Please design the top cover of a small waterproof servo; 10,000 a year, black, no chipping. Seam plane is z = 0; x runs from the case's middle.

- Case below: 40 x 20, R2 corners, M2 threads on 35.4 x 15.4. Its lip, 1.5 high, is an octagon 38.16 x 18.16 (corners 5.3 x 45°, R3.4) with a 0.7 cord in a 0.5 deep groove.
- Tray: seat at z = 2, four M4 screws on 48 x 10.
- x = 10: 6 mm shaft, bearing 6 x 13 x 3.5 from z = 8.6 (358 N), O-ring 6 x 1 above. Horn from z = 15.5.
- x = −1 and −10: bushes 4.02 x 2.4 from z = 8.5 (235 N); the axle at −1 ends at z = 11.75.
- Gear room: 17.7 across to z = 6.0 at x = 10; 14.8 across to z = 8.45 at the others.
- Output lug, 2.4 wide, radius 7.8, top z = 8.3: stop it 98° either side of +x at 2.45 N·m.

The cover locates three shafts, so I mill it from 6061-T6 bar and cut every seat from the underside in one set-up. It is then tumbled and anodised black, which leaves no paint to chip.

The mouth is 38.2 x 18.2: 0.02 mm of play on the lip and a 0.52 mm gap that squeezes the cord by 26%. The bearing seat is 12.99 mm, a light press, with a shallow relief above it so that the inner ring turns free. The O-ring's gland is 7.6 mm across, in a 12 mm boss that ends 1.5 mm below the horn.

The ears are 2.3 mm thick, with 4.5 mm holes open to the ends. The lug runs in a recess with flat ends.

A channel round the bushes lightens the roof and leaves at least 0.9 mm above it. The roof is thinnest just outside the boss, 0.5 mm over the bearing's edge. Screw heads are sunk flush, which leaves 0.35 mm of wall beside them, and 0.05 mm at the chamfered edge.

The part in CadQuery (millimetres):

```python
"""Top cover."""

import math
import cadquery as cq

CASE_L, CASE_W, CASE_R = 40, 20, 2
TOP_H = 11.6
EDGE, TRIM_EDGE, LEAD_IN = 0.3, 0.25, 0.3  # chamfers: case edges, panel and boss, mouth
PANEL_END, PANEL_W, PANEL_R, PANEL_H = -15, 15.8, 3, 1
BOSS_D, BOSS_H = 12, 2.4
EAR_SPAN, EAR_Z, EAR_T, EAR_BLEND = 53.6, 2, 2.3, 0.5
MOUNT_X, MOUNT_Y, MOUNT_D, MOUNT_SLOT = 48, 10, 4.5, 2.8  # standard servo mounting pattern
SCREW_X, SCREW_Y = 35.4, 15.4
M2_CLEAR = 2.2
M2_HEAD_H = 2
M2_SINK = 3.9
CHAMBER_WALL, CHAMBER_DIAGONAL, CHAMBER_R = 0.9, 9.1, 3.4
SHAFT_GLAND_D = 7.6
SHAFT_GLAND_H = 1.2
SHAFT_HOLE_D = 6.2
STAGE_3 = (0.3, 12, 48)
STAGE_4 = (0.4, 12, 43)
SHIFT = 0.4
WHEEL_1_Z = -1.6
AXLE_L = 15.8
AXLE_ROOM_D, AXLE_SPARE = 2.4, 0.2
BUSH_D, BUSH_L, BUSH_PROUD = 4, 2.4, 0.1
END_PLAY = 0.05


def centres(stage):
    module, pinion, wheel = stage
    return module * (pinion + wheel) / 2


OUTPUT_X = 10
CENTRE_X = OUTPUT_X - centres(STAGE_4)
GEAR_2_X = CENTRE_X - centres(STAGE_3)
BEARING_D, BEARING_W = 13, 3.5
SEAT_GRIP = 0.01
SEAT_EDGE = 0.2
RELIEF_D = 11.4
COVER_RELIEF_H = 0.1
STOP_W = 2.4
STOP_SWEEP, STOP_CORNER = 98, 1.6  # its recess in the cover, to each side of mid-travel
CEILING_Z, LAND_Z, GEAR_GAP = 8.6, 6.4, 0.25
CHANNEL_R, CHANNEL_W, CHANNEL_H = 5.4, 4.2, 2.1  # lightens the cover's roof
LOWER_BUSH_Z = WHEEL_1_Z - END_PLAY - BUSH_L
UPPER_BUSH_Z = CEILING_Z - BUSH_PROUD
AXLE_ROOM_Z = LOWER_BUSH_Z + AXLE_L + AXLE_SPARE
SEAT_D = BEARING_D - SEAT_GRIP
SHAFT_GLAND_Z = CEILING_Z + BEARING_W + COVER_RELIEF_H


def level(z):
    return cq.Workplane("XY", origin=(0, 0, z))


def cylinder(x, z, diameter, height):
    return level(z).moveTo(x, 0).circle(diameter / 2).extrude(height)


def tip_d(module, teeth, shift):
    return module * (teeth + 2 + 2 * shift)


def wheel_of(stage):
    return stage[0], stage[2], -SHIFT


WHEEL_3_ROOM = tip_d(*wheel_of(STAGE_3)) / 2 + GEAR_GAP


def chamber_corners():
    x, y = CASE_L / 2 - CHAMBER_WALL, CASE_W / 2 - CHAMBER_WALL
    diagonal = OUTPUT_X + CHAMBER_DIAGONAL * math.sqrt(2)
    half = [(x, x - diagonal), (x, diagonal - x), (diagonal - y, y), (y - diagonal, y)]
    return half + [(-u, -v) for u, v in half]


def chamber(z, height):
    """The eight-sided room that the cavities follow, inside the corner screws."""
    return level(z).polyline(chamber_corners()).close().extrude(height).edges("|Z").fillet(CHAMBER_R)


def case_block(length=CASE_L):
    return level(0).rect(length, CASE_W).extrude(TOP_H).edges("|Z").fillet(CASE_R)


def panel():
    y = PANEL_W / 2
    return (
        level(TOP_H)
        .moveTo(OUTPUT_X, -y)
        .threePointArc((OUTPUT_X + y, 0), (OUTPUT_X, y))
        .lineTo(PANEL_END + PANEL_R, y)
        .tangentArcPoint((PANEL_END, y - PANEL_R), relative=False)
        .lineTo(PANEL_END, PANEL_R - y)
        .tangentArcPoint((PANEL_END + PANEL_R, -y), relative=False)
        .close()
        .extrude(PANEL_H)
    )


def stop_recess(z, height):
    """The way of the stop lug; its two flat ends are the hard stops."""
    turn = cq.Location((OUTPUT_X, 0, 0), (0, 0, 1), STOP_SWEEP)
    inner, outer = [
        (turn * cq.Location((r, STOP_W / 2, 0))).toTuple()[0][:2] for r in (STOP_W / 2, CASE_W)
    ]
    half = [(CASE_L, outer[1]), outer, inner]
    sector = level(z).polyline(half + [(x, -y) for x, y in half[::-1]]).close().extrude(height)
    return chamber(z, height).intersect(sector).edges("|Z").edges("<X").fillet(STOP_CORNER)


def upper_room():
    """Room for gears 2 and 3, the way in for the bearing, and the stop recess."""
    height = CEILING_Z - LAND_Z
    output_side = (
        level(LAND_Z).center(CENTRE_X, 0).box(CASE_L, CASE_W, height, centered=(False, True, False))
    )
    return (
        chamber(LAND_Z, height)
        .cut(output_side)
        .edges("|Z").edges(">X").fillet(CHAMBER_R)
        .union(cylinder(CENTRE_X, LAND_Z, 2 * WHEEL_3_ROOM, height))
        .union(cylinder(OUTPUT_X, LAND_Z, BEARING_D + 2 * LEAD_IN, height))
        .union(stop_recess(LAND_Z, height))
    )


def roof_channel():
    """A U round the rib that carries both upper bushes."""
    outer, inner = CHANNEL_R + CHANNEL_W / 2, CHANNEL_R - CHANNEL_W / 2
    end_x = CENTRE_X + CHANNEL_W / 2
    return (
        level(CEILING_Z)
        .moveTo(CENTRE_X, outer)
        .lineTo(GEAR_2_X, outer)
        .threePointArc((GEAR_2_X - outer, 0), (GEAR_2_X, -outer))
        .lineTo(CENTRE_X, -outer)
        .threePointArc((end_x, -CHANNEL_R), (CENTRE_X, -inner))
        .lineTo(GEAR_2_X, -inner)
        .threePointArc((GEAR_2_X - inner, 0), (GEAR_2_X, inner))
        .lineTo(CENTRE_X, inner)
        .threePointArc((end_x, CHANNEL_R), (CENTRE_X, outer))
        .close()
        .extrude(CHANNEL_H)
    )


def rim(part, z, radius, x=0.0):
    """The round edge of this radius at height z, about the axis at x."""
    return part.edges("%CIRCLE").filter(
        lambda e: abs(e.radius() - radius) < 1e-4
        and (e.arcCenter() - cq.Vector(x, 0, z)).Length < 1e-4
    )


def mouth(cover):
    """The inner edge of a cover's seam face."""
    return cover.newObject(cover.faces("<Z").val().innerWires()).edges()


cover = case_block().faces(">Z").edges().chamfer(EDGE)

# Slotted mounting ears, blended into the end walls
cover = cover.union(
    level(EAR_Z).box(EAR_SPAN + 2, CASE_W + 2, EAR_T, centered=(True, True, False))
)
ear_top = cover.faces("|Z").faces(">Z[-2]").val()
cover = cover.newObject(ear_top.innerWires()).edges().fillet(EAR_BLEND)
ear_block = (
    case_block(EAR_SPAN)
    .cut(level(0).rarray(MOUNT_X, MOUNT_Y, 2, 2).circle(MOUNT_D / 2).extrude(TOP_H))
    .cut(level(0).rarray(EAR_SPAN, MOUNT_Y, 2, 2).rect(EAR_SPAN - MOUNT_X, MOUNT_SLOT).extrude(TOP_H))
)
cover = cover.intersect(ear_block)

# Raised panel and output boss
cover = cover.union(panel()).faces(">Z").edges().chamfer(TRIM_EDGE)
cover = cover.union(cylinder(OUTPUT_X, TOP_H, BOSS_D, BOSS_H)).faces(">Z").edges().chamfer(TRIM_EDGE)

# Gear chamber, with a lead-in for the lip and the seam ring
cover = cover.cut(chamber(0, LAND_Z))
cover = mouth(cover).chamfer(LEAD_IN)
cover = cover.cut(upper_room()).cut(roof_channel())

# Bearing seat, relieved over the inner ring; shaft seal gland
cover = (
    cover.cut(cylinder(OUTPUT_X, CEILING_Z, SEAT_D, BEARING_W))
    .cut(cylinder(OUTPUT_X, CEILING_Z, RELIEF_D, SHAFT_GLAND_Z - CEILING_Z))
    .cut(cylinder(OUTPUT_X, CEILING_Z, SHAFT_GLAND_D, SHAFT_GLAND_Z + SHAFT_GLAND_H - CEILING_Z))
    .cut(cylinder(OUTPUT_X, CEILING_Z, SHAFT_HOLE_D, TOP_H))
)
cover = rim(cover, CEILING_Z, SEAT_D / 2, OUTPUT_X).chamfer(SEAT_EDGE)

# Bush seats, and room for the end of the centre axle
for x in (CENTRE_X, GEAR_2_X):
    cover = cover.cut(cylinder(x, UPPER_BUSH_Z, BUSH_D, BUSH_L))
    cover = rim(cover, CEILING_Z, BUSH_D / 2, x).chamfer(SEAT_EDGE)
cover = cover.cut(cylinder(CENTRE_X, CEILING_Z, AXLE_ROOM_D, AXLE_ROOM_Z - CEILING_Z))

# Corner screws
cover = (
    cover.copyWorkplane(level(TOP_H))
    .rarray(SCREW_X, SCREW_Y, 2, 2)
    .cboreHole(M2_CLEAR, M2_SINK, M2_HEAD_H)
)

result = cover
```
